Our nitrogen trap has a port in its lid and one in its side. Each needs a short neck between the vessel and its flange, and I want one part for both: two per machine, 80 a year.

**Flanges.** Both are 12 mm thick with a plain Ø70 hole. A centring ring, bore 66 mm, enters the hole by 2 mm with a lip of Ø69.7. The standard recess for it is 4.5 mm deep.

**Lid port.** The lid is 5 mm thick with a Ø70 hole. The upper flange's face lies 3.9 mm under a gate valve. Claws with M8 bolts, 35.3 mm long over the head, are put in upright between valve and lid.

**Side port.** The vessel is a tube 180 mm outside and 176 mm inside, with a Ø70 hole. The flange's face is 122.5 mm from the vessel's axis.

All joints are welded and helium tested. The neck sees 1 bar from outside, and the upper one carries up to 15 N m from the trap and turbo pump.

Both ports can use the same plain piece of tube: 304, 70 mm outside, 2 mm wall, sawn square to 38 mm.

The neck stops 4.5 mm short of the flange's face. Its end then forms the floor of the centring ring's recess, and the flange needs only a straight hole. The 66 mm bore runs on from the ring without a step.

At the side port the other end lies 122.5 − 4.5 − 38 = 80 mm from the vessel's axis. The edges of the Ø70 hole meet the inner wall at √(88² − 35²) = 80.7 mm, so a square end comes through all round and needs no shaping to the curve.

At the lid the neck ends flush inside and leaves 41.4 mm between valve and lid. The 35.3 mm bolts go in with 6 mm to spare; a neck of 30 mm would shut them out.

The loads are small: 0.1 · 35/2 = 1.8 MPa from the air, and 15 000/7060 = 2.1 MPa from the hanging weight.

CAD program (build123d, mm):

```python
"""Trap neck."""

from build123d import *

WALL = 2
TRAP_NECK_D = 70
TRAP_NECK_L = 38


def profile(points, plane=Plane.XY):
    """The face inside the points (u, v); a third number rounds that corner."""
    face = Face(Wire.make_polygon([p[:2] for p in points]))
    for u, v, r in (p for p in points if len(p) > 2 and p[2]):
        face = face.fillet_2d(r, [face.vertices().sort_by_distance((u, v, 0))[0]])
    return face.moved(plane.location)


def turn(points, arc=360, mode=Mode.ADD):
    """A profile (r, z) revolved about z."""
    revolve(profile(points, Plane.XZ), Axis.Z, arc, mode=mode)


bore = TRAP_NECK_D - 2 * WALL
d = TRAP_NECK_D
length = TRAP_NECK_L

with BuildPart() as ring:
    turn([(bore / 2, 0), (d / 2, 0), (d / 2, length), (bore / 2, length)])

result = ring.part
```
